- Carries two circuit boards upright inside a patrol robot's tower.
- Datum: the panel's centre, x across, y up.
- Mounts on the front faces of two upright 30 mm slotted profiles at x = ±126. They take M6 slot nuts at any height and run from y = −287 to 165.
- Board one: 220 × 100, centred at y = −80, with M3 standoffs at x = −105, 0, 105 and 45 above and below its centre.
- Board two: 220 × 70, centred at y = 75, with standoffs at the same x and 30 above and below its centre.
- The standoffs have male studs 4 long.
- A mast stands 101 in front of the profiles.
- Two fan cables, each 3 mm thick, run from board one through the panel to a port in the tower's back at x = −20, y = 3.
- Load: the boards and their cables, shaken by driving on solid axles.
- Dry, 5 to 40 °C outside the tower. Ten a year.

A flat plate does this job, so it is laser-cut from 5052 sheet and anodised with the threads masked. It is 4 mm thick so that each standoff's 4 mm stud finds thread over its full length, eight turns of M3. The twelve M3 holes are drilled and tapped in a jig.

The outline is 274 × 300 with 6 mm corners. That leaves 11 mm from the M6 screws to the side edges and stays inside the profiles' outer faces. Four 6.6 mm holes at x = ±126, y = ±135 hold it near its corners, outside both boards. A 190 × 44 window lies in the free strip between the boards, in front of the port, and lets the fan cables through.

The model, in OpenSCAD:

```openscad
// Board panel.

$fn = 96;

POST_X = 126;
PANEL_T = 4;
CLEAR_M6 = 6.6;
eps = 0.5;

function both(size) = [-size, size];

module grid(xs, ys) {
    for (x = xs, y = ys)
        translate([x, y, 0])
            children();
}

module drill(d, depth, above = eps) {
    translate([0, 0, -depth])
        cylinder(d = d, h = depth + above);
}

// Rounded rectangles extruded between two heights.
module pad(length, width, r, zs) {
    translate([0, 0, zs[0]])
        linear_extrude(height = zs[1] - zs[0])
            offset(r = r)
                square([length - 2 * r, width - 2 * r], center = true);
}

BODY_BOARD_Y = -80;
POWER_BOARD_Y = 75;

difference() {
    pad(2 * POST_X + 22, 300, 6, [-PANEL_T, 0]);

    translate([0, 5, 0])
        pad(190, 44, 12, [-PANEL_T - eps, eps]);

    // Panel screws
    grid(both(POST_X), both(135))
        drill(CLEAR_M6, 5);

    // Body board
    translate([0, BODY_BOARD_Y, 0])
        grid([-105, 0, 105], both(45))
            drill(3, 5);

    // Power board
    translate([0, POWER_BOARD_Y, 0])
        grid([-105, 0, 105], both(30))
            drill(3, 5);
}
```
